A robot's forearm is pushed and pulled by a rod with a bearing in each end. Each bearing sits in a clevis on a pin. Distances run from the clevis's near outer face.

- Clevis ears: 0 to 30 mm and 90 to 120 mm, both bored 50 mm. The near face has four M6 threads on a 94 mm circle.
- Bearing: 40 × 68 × 38 mm, from 41 to 79 mm. Its inner ring has a grease groove with a hole at 60 mm, and must be clamped.
- A loose sleeve, 40 mm inside and 50 outside, runs from the bearing's inner ring at 79 mm through the far ear and ends at 121 mm.
- Beyond it come a tab washer with a 6 mm tab and an M40 × 1.5 nut, together 10.25 mm thick.
- Load: up to 105 kN across the pin, for a moment.
- It must not turn, and goes in from the near side.
- Grease is fed from the near side.
- 600 a year.

At 105 kN the pin bends between the ears. Taking the reactions at mid-ear, the moment is 52.5 kN × 35.5 mm = 1,860 N m. On 40 mm that makes about 300 MPa, which calls for 42CrMo4; heat-treated bar carries it with a factor of about two.

The pin is 49.96 mm thick through the near ear and up to 41 mm, where a shoulder meets the bearing. From there it is 39.98 mm to its threaded end at 133 mm. The nut draws sleeve and inner ring against the shoulder, and the ears stay unclamped.

A 112 mm flange, 8 mm thick, takes four countersunk screws and stops the pin turning. A slot 7 mm wide and 3.5 mm deep takes the washer's tab. The nipple sits in an 18 mm recess in the flange, and a 5 mm drilling leads to a 3 mm cross hole at 60 mm, under the bearing's groove. Seats and thread are turned in one chucking.

The model, in CadQuery:

```python
"""Clevis pin."""

import cadquery as cq

LEAD_IN = 0.8
SLIP, SLIDE = 0.04, 0.02  # on the diameter: play of a spigot or pin, of a sliding bearing ring (g6)
CLEVIS_HALF = 60
CAP_D = 112
CAP_BOLTS = (94, 4, 45)
PIN_FLANGE = 8
PIN_D, PIN_SEAT = 50, 40
B5008 = (40, 68, 38)
LOCK_NUTS = {40: (58, 9, 1.5), 50: (70, 11, 1.5), 60: (80, 11, 2)}  # KM8, KMK10, KM12: outside, width, pitch
TAB_WASHERS = {40: (1.25, 50, 62, 13, 6), 60: (1.5, 73, 86, 17, 8)}  # DIN 5406 MB8, MB12: thickness, ring, over the teeth, their count, the tab's width
TAB_SLOT_DEEP = 3.5

PIN_END = LOCK_NUTS[PIN_SEAT][1] + 3
CLEVIS_WASHER = 2 * CLEVIS_HALF + 1

shoulder = CLEVIS_HALF - B5008[2] / 2
end = CLEVIS_WASHER + PIN_END
flange_r, pin_r, seat_r = CAP_D / 2, (PIN_D - SLIP) / 2, (PIN_SEAT - SLIDE) / 2

# The turned pin, with a lead-in at each outer corner
piece = (
    cq.Workplane("XZ")
    .polyline([
        (0, -PIN_FLANGE),
        (flange_r - LEAD_IN, -PIN_FLANGE),
        (flange_r, -PIN_FLANGE + LEAD_IN),
        (flange_r, -LEAD_IN),
        (flange_r - LEAD_IN, 0),
        (pin_r, 0),
        (pin_r, shoulder - LEAD_IN),
        (pin_r - LEAD_IN, shoulder),
        (seat_r, shoulder),
        (seat_r, end - LEAD_IN),
        (seat_r - LEAD_IN, end),
        (0, end),
    ])
    .close()
    .revolve(360, (0, 0), (0, 1))
)

# flange screws
bolt_circle, bolt_count, bolt_first = CAP_BOLTS
piece = (
    piece.faces("<Z").workplane(origin=(0, 0, -PIN_FLANGE))
    .polarArray(bolt_circle / 2, bolt_first, 360, bolt_count)
    .cskHole(6.6, 13.68, 90)
)

# room for the grease gun, grease nipple and the blind grease way
grease_bore = (
    cq.Workplane("XZ")
    .polyline([
        (0, -PIN_FLANGE),
        (9, -PIN_FLANGE),
        (9, 0),
        (3, 0),
        (3, 8),
        (2.5, 8),
        (2.5, CLEVIS_HALF + 3),
        (0, CLEVIS_HALF + 4.5),
    ])
    .close()
    .revolve(360, (0, 0), (0, 1))
)

# grease way out to the bearing
grease_way = cq.Workplane("XZ", origin=(0, 0, CLEVIS_HALF)).circle(1.5).extrude(-PIN_SEAT / 2)

# A flat-bottomed slot along the thread, from beyond its end to under the tab washer
slot_wide = TAB_WASHERS[PIN_SEAT][-1] + 1
slot_from, slot_to = CLEVIS_WASHER - 1, end + 6
tab_slot = (
    cq.Workplane("YZ", origin=(PIN_SEAT / 2, 0, (slot_from + slot_to) / 2))
    .slot2D(slot_to - slot_from + slot_wide, slot_wide, 90)
    .extrude(-TAB_SLOT_DEEP)
)

result = piece.cut(grease_bore).cut(grease_way).cut(tab_slot)
```
